At each end of a servo slide a rubber-like buffer stops the carriage if the controls fail, and this part holds the buffer. It stands on a flat steel strip 60 or 70 mm wide; the buffer is 50 mm across and 40 mm long with an M8 stud 12 mm long, and its axis must lie 50 mm above the strip to meet the carriage's edge. The worst slide brings 96 kg at 0.94 m/s, or 42 J, which we take as 5 kN on the buffer's axis; 120 are needed a year.

Five kilonewtons at 50 mm above the strip make 250 N m at the foot, so thickness in the direction of the blow decides the part. At 50 mm wide and 20 mm thick the foot sees 250,000 / 3,333 = 75 MPa. At 10 mm it would see 300 MPa, past the yield of S235.

The lug is therefore a plain upright block, laser-cut from 20 mm S235 plate and welded to the strip. Its 50 mm width backs the whole buffer and leaves 10 mm or more of the strip's width for the welds.

It is 75 mm high, level with the buffer's top, and its upper corners are cut off where the round buffer leaves them bare. An M8 thread goes right through at 50 mm, which is simpler to tap than a blind hole and takes the full stud.

The part in FreeCAD (millimetres):

```python
"""Stop lug."""

import FreeCAD as App
import Part
from FreeCAD import Vector

RIGHT = Vector(1, 0, 0)
BUFFER_D = 50
BUFFER_H = 50
LUG_T = 20


def make_stop_lug():
    """Stands on z = 0 with its working face at x = 0."""
    half = BUFFER_D / 2
    corners = [(-half, 0), (half, 0), (half, BUFFER_H + 12), (12, BUFFER_H + half), (-12, BUFFER_H + half), (-half, BUFFER_H + 12)]
    points = [Vector(-LUG_T, y, z) for y, z in corners]
    outline = Part.makePolygon(points + points[:1])
    lug = Part.Face(outline).extrude(RIGHT * LUG_T)
    hole = Part.makeCylinder(8 / 2, LUG_T + 2, Vector(-LUG_T - 1, 0, BUFFER_H), RIGHT)
    return lug.cut(hole)


result = make_stop_lug()
Part.show(result)
```
